This wall closes the left side of a warehouse tug's electronics housing and helps carry the deck, whose display takes a 200 N push 385 mm above the deck's underside; 100 are needed a year. With x from the centreline, y aft from the drive axle and z from the housing floor, its outer face is at x 187, and M5 holes at x 172 await it in the floor (y -370, -150, 70, 275), the deck's underside at z 258 (y -250, -90, 70, 230) and the rear wall at y 306 (z 30, 170). Cover blocks with M5 threads bear outside at y -330, -145 and 44, z 23; inside hang a driver (M4, 142 x 62, centre y -70, z 150) and a speaker (M4, 54 x 54, centre y 225, z 190), cooling air must enter, and the front edge follows a cover leaning back 17° from y -439 at the floor, with its top at z 221.

The wall has to join three neighbours at right angles, so one laser-cut sheet of 2.5 mm S235 with three inward flanges does it without brackets. The deck's push runs in the plane of the sheet, where it is stiff.

The flanges are 26 mm wide and stop short of each other, which leaves the corners free to bend. At 2.5 mm the sheet holds only about three turns of M5, so the flanges have 6.4 mm holes for clinch nuts. The driver and speaker hang on pressed-in studs in 4 mm holes, which leaves the outside clear for the cover.

Six slots of 6 x 50 mm, lower than the driver and mostly ahead of it, let in air through about 1,770 mm². Nineteen 5.5 mm holes pass the speaker's sound. The front edge leans with the cover, its upper corner is rounded 76 mm, and ahead of y -300, where the deck still runs on above it to y -360, the sheet stops at z 218, under the cover's top.

The part in CadQuery (millimetres):

```python
"""Left wall. Here z counts from the ground, 215 below the housing floor; x and y are as in the brief."""

import math
import cadquery as cq

CLEAR = {3: 3.4, 4: 4.5, 5: 5.5, 6: 6.6, 8: 9, 10: 11}
CLINCH_HOLE = {4: 5.4, 5: 6.4}
MID_TOP = 215
REAR_Y = 306  # inner face of the rear wall
WALL_X, WALL_T = 187, 2.5  # outer face of the side walls
DECK_TOP = 478
DECK_T = 5
DECK_UNDER = DECK_TOP - DECK_T
FLANGE, FLANGE_SCREWS_X = 26, 172  # of the side walls
SKIN = 3
SHELL_TOP = 436
SILL_Z = 148
FACE_Y = -463
FACE_LEAN = 17
BLOCKS_Y = (-330, -145, 44)
BLOCKS_Z = 238
WELL_Y = -300
EAR = 12
DRIVER = (130, 76)
MOTOR_GROMMET = (112, -70)
SPEAKER_AT = (225, 405)
SPEAKER_HOLES = 54
SOUND_HOLE_D = 5.5


def bent(plane, fold, end):
    """The section of a flange, bent from the wall at fold; its leg on the wall reaches to end. The inside radius is WALL_T."""
    way = math.copysign(WALL_T, end - fold)
    return (
        plane.moveTo(WALL_X - FLANGE, fold)
        .lineTo(WALL_X - 2 * WALL_T, fold)
        .tangentArcPoint((WALL_X, fold + 2 * way), relative=False)
        .lineTo(WALL_X, end)
        .lineTo(WALL_X - WALL_T, end)
        .lineTo(WALL_X - WALL_T, fold + 2 * way)
        .tangentArcPoint((WALL_X - 2 * WALL_T, fold + way), relative=False)
        .lineTo(WALL_X - FLANGE, fold + way)
        .close()
    )


def face_y(z, behind=0):
    return FACE_Y + (z - SILL_Z) * math.tan(math.radians(FACE_LEAN)) + behind / math.cos(math.radians(FACE_LEAN))


inner, low, high, rear, brow = WALL_X - WALL_T, MID_TOP + 2 * WALL_T + 2, DECK_UNDER - 2 * WALL_T - 2, REAR_Y - 2 * WALL_T - 2, SHELL_TOP - 3
web = [(face_y(low, SKIN + 0.5), low, 3), (rear, low), (rear, high), (WELL_Y + 8, high, 3), (WELL_Y, brow, 3), (face_y(brow, SKIN + 0.5), brow, 76)]

wall = cq.Workplane("YZ", origin=(inner, 0, 0)).polyline([c[:2] for c in web]).close().extrude(WALL_T)
for y, z, *radius in web:
    if radius:
        corner = cq.selectors.NearestToPointSelector((inner + WALL_T / 2, y, z))
        wall = wall.edges(corner).fillet(radius[0])

# flanges to the floor, the deck and the rear wall
wall = (
    wall.union(bent(cq.Workplane("XZ", origin=(0, rear - 8, 0)), MID_TOP, low + 5).extrude(rear - 8 + 390))
    .union(bent(cq.Workplane("XZ", origin=(0, 246, 0)), DECK_UNDER, high - 5).extrude(246 + 268))
    .union(bent(cq.Workplane("XY", origin=(0, 0, low + 8)), REAR_Y, rear - 5).extrude(high - low - 16))
)

for k in range(6):  # air inlet behind the shell
    inlet = cq.Workplane("XY").box(4 * WALL_T, 6, 50).edges("|X").fillet(2.5)
    wall = wall.cut(inlet.translate((WALL_X, -217 + 16 * k, 295)))

# clinch nuts in the flanges
floor_nuts = (
    cq.Workplane("XY", origin=(0, 0, MID_TOP))
    .pushPoints([(FLANGE_SCREWS_X, y) for y in (-370, -150, 70, 275)])
    .circle(CLINCH_HOLE[5] / 2)
    .extrude(WALL_T)
)
rear_nuts = (
    cq.Workplane("XZ", origin=(0, REAR_Y, 0))
    .pushPoints([(FLANGE_SCREWS_X, z) for z in (245, 385)])
    .circle(CLINCH_HOLE[5] / 2)
    .extrude(WALL_T)
)
deck_nuts = (
    cq.Workplane("XY", origin=(0, 0, DECK_UNDER - WALL_T))
    .pushPoints([(FLANGE_SCREWS_X, y) for y in (-250, -90, 70, 230)])
    .circle(CLINCH_HOLE[5] / 2)
    .extrude(WALL_T)
)
wall = wall.cut(floor_nuts).cut(rear_nuts).cut(deck_nuts)

# screws of the shell blocks
shell_blocks = (
    cq.Workplane("YZ", origin=(inner, 0, 0))
    .pushPoints([(y, BLOCKS_Z) for y in BLOCKS_Y])
    .circle(CLEAR[5] / 2)
    .extrude(WALL_T)
)

# ears of the motor driver and the speaker
driver_ears = (
    cq.Workplane("YZ", origin=(inner, MOTOR_GROMMET[1], 365))
    .rarray(DRIVER[0] + EAR, DRIVER[1] - 2 * 7, 2, 2)
    .circle(4 / 2)
    .extrude(WALL_T)
)
speaker = cq.Workplane("YZ", origin=(inner, *SPEAKER_AT))
speaker_ears = speaker.rarray(SPEAKER_HOLES, SPEAKER_HOLES, 2, 2).circle(4 / 2).extrude(WALL_T)
wall = wall.cut(shell_blocks).cut(driver_ears).cut(speaker_ears)

# sound holes
ring = [(d / 2 * math.cos(2 * math.pi * k / n), d / 2 * math.sin(2 * math.pi * k / n)) for d, n in ((22, 6), (42, 12)) for k in range(n)]
sound_holes = (
    cq.Workplane("YZ", origin=(inner, *SPEAKER_AT))
    .pushPoints([(0, 0)] + ring)
    .circle(SOUND_HOLE_D / 2)
    .extrude(WALL_T)
)

result = wall.cut(sound_holes)
```
